Two battery packs hang one above the other under a drone, and this shelf parts them: it carries the upper one, 92 mm wide and 1.73 kg. From the hub's centre, x right and y forward, the pack lies from y = -165 to 40 and slides in from the rear. M3 posts clamp the shelf from above and below at (±52.5, -80), (±52.5, 14) and (±28, 51). The lower pack is held down by 16 mm foam pads stuck under the shelf at (±35, -105) and (±35, 0). A socket holder stands on it at the right, with M3 bolts at (58, -104) and (71.5, -104) and a foot 32 mm long; its face, from y = -128 to -122 and x = 47.5 to 80.5, reaches 3 mm below the shelf's top. A hard landing loads the pack with about 200 N. 120 a year.

Everything here is flat, so I cut it by laser from 2 mm 6061-T6 and anodise it. The plate is 116 mm wide and runs from y = -165 to 50, so it supports the pack's full length. Two tabs reach forward to the front posts.

The landing load is worst across the rear posts, which are 105 mm apart. The pack's middle is at y = -62.5 and the next posts are at y = 14, so the rear ones carry 200 x 76.5 / 94 = 163 N. If all of that falls on the middle of the 63 mm band between the windows there, the stress is 163 x 105 / 4 / 42 mm³ = 102 MPa, well below the yield of about 275 MPa. I can therefore cut three windows of 40 x 34 mm along the middle, which saves about 20 g. They stay clear of that band and of the foam pads.

On the right an ear carries the socket holder's foot and its two bolts. Behind the ear the edge is notched, because the holder's face passes down through the shelf's level.

CAD program (FreeCAD, mm):

```python
"""Upper shelf."""

import FreeCAD as App
import Part
from FreeCAD import Vector

M3_CLEAR = 3.4
PACK_REAR = -165
SHELF_T = 2
BAY_X, BAY_FRONT = 47.5, 46  # the pack's bay: half its width, and the y of its front
SHELF_X, SHELF_FRONT = 58, 50
GUIDE_R = 5
SHELF_WINDOW, SHELF_WINDOW_Y = (40, 34, 12), (-135, -38, 14)  # the shelf stays whole across its rear posts
GUIDE_POSTS = [(BAY_X + GUIDE_R, -80), (BAY_X + GUIDE_R, 14), (28, BAY_FRONT + GUIDE_R)]
SHELF_POSTS = [(side * x, y) for side in (1, -1) for x, y in GUIDE_POSTS]
XT90_X = (58, 71.5)
XT90_Y = -128
INLET_FACE = (33, 40)
INLET_T = 6
INLET_FOOT = (32, 4)
INLET_BOLTS = [(x, -104) for x in XT90_X]


def rounded_plate(x, y, width, length, radius):
    """A plate as thick as the shelf, with its low corner at x, y and its upright edges rounded."""
    plate = Part.makeBox(width, length, SHELF_T, Vector(x, y, 0))
    upright = [e for e in plate.Edges if abs(e.CenterOfMass.z - SHELF_T / 2) < 0.01]
    return plate.makeFillet(radius, upright)


def window(y):
    width, length, radius = SHELF_WINDOW
    return rounded_plate(-width / 2, y - length / 2, width, length, radius)


def bolt_hole(x, y):
    return Part.makeCylinder(M3_CLEAR / 2, SHELF_T, Vector(x, y, 0))


blank = rounded_plate(-SHELF_X, PACK_REAR, 2 * SHELF_X, SHELF_FRONT - PACK_REAR, 6)
ears = [rounded_plate(x - 7, SHELF_FRONT - 9, 14, 18, GUIDE_R) for x, y in SHELF_POSTS if y > SHELF_FRONT]
foot = rounded_plate(BAY_X, XT90_Y + INLET_T + 1, INLET_FACE[0], INLET_FOOT[0], 4)
shelf = blank.multiFuse(ears + [foot]).removeSplitter()

cuts = [window(y) for y in SHELF_WINDOW_Y]
cuts += [bolt_hole(x, y) for x, y in SHELF_POSTS + INLET_BOLTS]
cuts.append(rounded_plate(BAY_X - 1, XT90_Y - 5, INLET_FACE[0], INLET_T + 6, 1))  # room for the inlet holder
shelf = shelf.cut(cuts).removeSplitter()

result = shelf
Part.show(result)
```
